Close the cable space in the side of a robot's turning frame. Positions are (forward of the turning axis, above the foot).

The opening's rim is 8 wide and lies in one upright plane, 52 to the left of the turning axis. Its outer edge runs tangentially round (160, 473) at radius 89, (−65, 335) at 35, (−88, 264) at 12 and (141, 264) at 12, then hollow round (178, 324) at 25. M6 threads wait at (220, 524), (101, 526), (21, 450), (−60, 374), (−90, 264), (57, 262), (143, 266), (144, 333) and (213, 410).

Customers want three M8 points for light equipment, at (217, 495), (112, 491) and (163, 404). A round cap, 66 across, is held at (0, 293) by one M6 screw.

Fitters open it to reach the cables, which could use a few more millimetres of depth. It gets splashed and must not let water in. 1,500 a year.

The shape is a shallow dish with bosses on both faces and no undercuts, so it leaves a steel mould without sand cores. At 1,500 a year a gravity die pays for itself, and A356 fills it well.

The cover stands 12 mm off the rim. It is hollowed to a 5 mm face, which gives the cables 7 mm more depth, and keeps an 8 mm edge to match the frame's rim. The sides lean 3° for the die.

Each M6 screw sits in a notch on 6 mm of metal, so its head ends level with the face. Solid columns behind the screws carry their force straight to the joint.

The three M8 points rise 7 mm outside and continue as 20 mm columns inside. Their threads are 10 mm deep and blind, so water can't follow them in, even when they stand empty.

The joint face is milled flat for sealant. The cap gets a shallow milled seat and a tapped hole, and the cover is painted. That hole runs right through to the cables: with 10 mm of thread, a blind one would need 13.4 mm to the drill's point, and the column under the seat has only 11. Water could follow the bare thread in, so the cap's screw is set in thread sealant, afresh each time it is refitted, and the hole is never left empty.

The model, in CadQuery:

```python
"""Side cover."""

from math import acos, atan2, cos, degrees, dist, radians, sin, tan
import cadquery as cq

PITCH = {3: 0.5, 4: 0.7, 5: 0.8, 6: 1, 8: 1.25, 10: 1.5, 12: 1.75, 16: 2}
CLEARANCE = {3: 3.4, 4: 4.5, 5: 5.5, 6: 6.6, 8: 9, 10: 11, 12: 13.5, 16: 17.5}
DRILL_POINT = 140
DUCT = [(160, 473, 89), (-65, 335, 35), (-88, 264, 12), (141, 264, 12), (178, 324, -25)]  # cable space
DUCT_FACE = 52
DUCT_WALL = 8
SIDE_COVER = 12
DUCT_SCREWS = [(220, 524), (101, 526), (21, 450), (-60, 374), (-90, 264), (57, 262), (143, 266), (144, 333), (213, 410)]
COVER_BOSSES, COVER_BOSS = [(217, 495), (112, 491), (163, 404)], (24, 7)
COVER_THREAD, COVER_INNER_BOSS = 10, 20  # the bosses' holes are blind, and end in bosses inside the cover
CAP_AT, CAP = (0, 293), (66, 20)


def polar(r, angle, about=(0, 0)):
    return about[0] + r * cos(radians(angle)), about[1] + r * sin(radians(angle))


def grown(corners, by):
    return [(u, v, r + by) for u, v, r in corners]


def sign(value):
    return 1 if value > 0 else -1


def level(height):
    """The workplane at a height along Y (it counts x, z)."""
    return cq.Workplane("XZ", origin=(0, height, 0))


def arcs(corners):
    """A band drawn anticlockwise round circles (u, v, r), hollow where r is negative: each circle with the start and sweep of its arc."""
    normals = [degrees(atan2(b[1] - a[1], b[0] - a[0]) - acos((a[2] - b[2]) / dist(a[:2], b[:2]))) for a, b in zip(corners, corners[1:] + corners[:1])]
    return [(u, v, r, normals[k - 1], sign(r) * ((sign(r) * (normals[k] - normals[k - 1])) % 360)) for k, (u, v, r) in enumerate(corners)]


def outline(corners, height):
    if len(corners) == 1:
        u, v, r = corners[0]
        return level(height).moveTo(u, v).circle(r).val()
    bends = [[polar(r, start + sweep * part, (u, v)) for part in (0, 0.5, 1)] for u, v, r, start, sweep in arcs(corners)]
    sketch = level(height).moveTo(*bends[-1][2])
    for first, middle, last in bends:
        sketch = sketch.lineTo(*first).threePointArc(middle, last)
    return sketch.close().val()


def pad(corners, start, end, edge=0, draft=3):
    """A cast pad, full size at start and drafted toward its end, whose edge is rounded."""
    wires = [outline(grown(corners, -abs(h - start) * tan(radians(draft))), h) for h in (start, end)]
    body = cq.Workplane(obj=cq.Solid.makeLoft(wires, True))
    if edge:
        body = body.faces(">Y" if end > start else "<Y").edges().fillet(edge)
    return body


def bores(at, d, top, floor):
    """Flat-ended cylinders from the height top down to the height floor."""
    return level(top).pushPoints(at).circle(d / 2).extrude(top - floor)


def tapped(d, top, depth):
    """A blind tapped hole on the Y axis, with its pilot hole and drill point."""
    drill = round(d - PITCH[d] + 0.01, 1)
    deep = depth + 2.5 * PITCH[d]
    tip = drill / 2 / tan(radians(DRILL_POINT / 2))
    return (
        cq.Workplane("XY")
        .polyline([
            (0, top),
            (d / 2, top),
            (d / 2, top - depth),
            (drill / 2, top - depth),
            (drill / 2, top - deep),
            (0, top - deep - tip),
        ])
        .close()
        .revolve(360, (0, 0), (0, 1))
    )


SIDE_FACE = DUCT_FACE + SIDE_COVER


def side_cover_skin():
    cover = pad(DUCT, DUCT_FACE - 2, SIDE_FACE, 7)
    hollow = pad(grown(DUCT, -DUCT_WALL), DUCT_FACE - 3, SIDE_FACE - 5, 2)
    bosses = [(*at, 14) for at in DUCT_SCREWS + [CAP_AT]] + [(*at, COVER_INNER_BOSS / 2) for at in COVER_BOSSES]
    for boss in bosses:
        hollow = hollow.cut(pad([boss], SIDE_FACE, DUCT_FACE - 4))
    cover = cover.cut(hollow)
    for at in COVER_BOSSES:
        cover = cover.union(pad([(*at, COVER_BOSS[0] / 2 + 1)], SIDE_FACE - 1, SIDE_FACE + COVER_BOSS[1], 2, draft=8))
    return cover


cover = side_cover_skin()

# joint face
cover = cover.cut(level(DUCT_FACE).center(75, 405).rect(450, 410).extrude(5))

# screw notches and screws
cover = cover.cut(bores(DUCT_SCREWS, 17, SIDE_FACE + 1, DUCT_FACE + 6))
cover = cover.cut(bores(DUCT_SCREWS, CLEARANCE[6], DUCT_FACE + 6, DUCT_FACE - 1))

# equipment holes
equipment_hole = tapped(8, SIDE_FACE + COVER_BOSS[1], COVER_THREAD)
for x, z in COVER_BOSSES:
    cover = cover.cut(equipment_hole.translate((x, 0, z)))

# cap seat and cap screw
cover = cover.cut(bores([CAP_AT], CAP[0] + 1, SIDE_FACE + 1, SIDE_FACE - 1))
cover = cover.cut(bores([CAP_AT], 6, SIDE_FACE - 1, DUCT_FACE - 2))  # right through: thread sealant on its screw keeps water out

result = cover
```
